A crawler's recoil spring is held compressed between a grease cylinder and a sliding spring seat. Your part holds the two together, at 29 kN, for the machine's whole life.

Count forward from the cylinder's nose. The nose has an M20 hole, 32 mm deep. The seat's sleeve starts 30 mm ahead; its bore is 22.5 mm, up to an inner shoulder at 79 mm, where the preload has to be taken. Beyond this is a well 44 mm wide. Under shock the seat moves back by 30 mm until its sleeve meets the nose, and must be guided on the way. Nothing may reach further forward than 107 mm.

The spring stores over 500 J, so it must not come loose. It is put together in a press. Quantity: 400 a year.

A failure here would let the spring fly, so I keep the stress low. The smallest section is the 16.4 mm thread relief: 29,000 N / 211 mm² = 137 MPa, small for 42CrMo4. Under shock the seat leaves the nut and the rod is relieved. But then the spring drives the seat forward again, with the idler that it carries, and the nut stops them: this blow comes on top of the preload, and I have no figure for it. So the bar must be quenched and tempered: at a yield point of 750 MPa the relief holds 211 mm² × 750 MPa = 158 kN, over five times the preload.

Sharp inner corners in the reliefs would raise the stress there to about three times the 137 MPa, and every shock takes this load off and puts it back. So these corners have a radius of 1.2 mm, which brings the factor down to about two. At the rear shoulder the radius reaches out to 18.8 mm in diameter, and would ride on the edge of the nose's tapped hole, which is 17.3 mm wide inside its thread. I ask the cylinder's designer for a 20 mm countersink there, which clears it.

The 158 kN is a steady load and does not prove the rod against the blow: on its 30 mm way forward the spring gives back at least 29 kN × 30 mm = 870 J, and I don't know how much of this the track takes up. So before any are sold, a rod with these radii must take a thousand full recoils in a trial machine, with nobody near. After them it must be no longer than before, and a magnetic particle test must find no crack.

The shank is 22 mm in diameter and fills the 22.5 mm sleeve with 0.25 mm all round: it doubles as the guide. Where it steps down to the M20 thread, the shoulder seats on the cylinder's nose, so only the nut's position sets the preload. The rear thread enters by 27 mm with its relief, within the 32 mm hole, and is set with thread locker.

At the front, 27 mm of thread starts 1 mm behind the seat's shoulder. It takes a self-locking nut, up to 24 mm high, and shows at least 2 mm beyond. The tip ends at 105 mm. The rod is turned from bright bar and phosphated.

The part in OpenSCAD (millimetres):

```openscad
// Tie rod, about Z. z runs rearward, with the cylinder's nose at z = 133: a place that the brief counts forward from the nose is at 133 less that count.

$fn = 96;

NUT_SEAT = 54;
ROD_D = 22;
CYLINDER_NOSE = 133;
ROD_THREAD = 27;
ROD_THREAD_D = 20;
ROD_CHAMFER = 1.8;
ROD_RELIEF = 5;

ROD_NECK = 8.2;  // radius of the M20 thread reliefs
ROD_RUN_OUT = NUT_SEAT + 1;  // the end of the nut's thread
ROD_FILLET = 1.2;  // in the reliefs' inner corners; the rear one needs a 20 mm countersink in the cylinder's nose
ROD_TIP = ROD_RUN_OUT - ROD_THREAD;
ROD_TAIL = CYLINDER_NOSE + ROD_THREAD;

// Points of an arc of the fillet radius, a quarter turn clockwise from angle a.
function fillet_arc(r, z, a) =
    let (steps = $fn / 4)
    [for (i = [0 : steps]) [r + ROD_FILLET * cos(a - 90 * i / steps),
                            z + ROD_FILLET * sin(a - 90 * i / steps)]];

// Floor of a thread relief that starts at z, with its filleted corners.
function relief(z) = concat(
    fillet_arc(ROD_NECK + ROD_FILLET, z + ROD_FILLET, 270),
    fillet_arc(ROD_NECK + ROD_FILLET, z + ROD_RELIEF - ROD_FILLET, 180)
);

// Half a section, to revolve about Z. A corner is [r, z].
TIE_ROD = concat(
    [
        [0, ROD_TIP],
        [ROD_THREAD_D / 2 - ROD_CHAMFER, ROD_TIP],
        [ROD_THREAD_D / 2, ROD_TIP + ROD_CHAMFER],
        [ROD_THREAD_D / 2, ROD_RUN_OUT]
    ],
    relief(ROD_RUN_OUT),
    [
        [ROD_D / 2, ROD_RUN_OUT + ROD_RELIEF],
        [ROD_D / 2, CYLINDER_NOSE]
    ],
    relief(CYLINDER_NOSE),
    [
        [ROD_THREAD_D / 2, CYLINDER_NOSE + ROD_RELIEF],
        [ROD_THREAD_D / 2, ROD_TAIL - ROD_CHAMFER],
        [ROD_THREAD_D / 2 - ROD_CHAMFER, ROD_TAIL],
        [0, ROD_TAIL]
    ]
);

module rod() {
    rotate_extrude()
        polygon(TIE_ROD);
}

rod();
```
